In the water space of a double-walled furnace barrel, water that enters at the foot would rise straight to the outlet and leave the far side hot. This piece is to send it round the barrel before it climbs. It sits on the inner wall, 812 mm in radius, and goes on before the outer wall, 844 mm in inner radius, is slid over from above. The water has up to 5 bar on both sides, so the piece carries only the flow's small pressure drop. Our machines use 1,200 a year.

The ring needs little strength but must follow a large radius closely. Flat bar of 304L, 30 x 6 mm, is rolled on edge to an inner radius of 812 mm. Cutting such a ring from plate would waste nearly the whole sheet.

It covers 345°. The remaining 15° is the passage, about 217 mm wide, through which the water climbs; setting the gaps of successive rings on opposite sides makes it go half round each time. The outer edge stands 2 mm off the outer wall, so that a rolled shell still slides over. That play has a price: the slot along the rim measures about 10,000 mm², against 6,900 mm² in the gap, so a good part of the water slips past. A flow test must show whether the wall still stays cool.

The model, in FreeCAD:

```python
"""Water baffle. The water runs round the barrel to the gap, and there up into the next ring."""

import FreeCAD as App
import Part
from FreeCAD import Vector

BARREL_BORE = 1600
LINER_T = 12
BAFFLE_W = 30
BAFFLE_T = 6
BAFFLE_GAP = 15


r = BARREL_BORE / 2 + LINER_T
piece = Part.makeCylinder(r + BAFFLE_W, BAFFLE_T, Vector(0, 0, 0), Vector(0, 0, 1), 360 - BAFFLE_GAP)
piece = piece.cut(Part.makeCylinder(r, BAFFLE_T))

result = piece
Part.show(result)
```
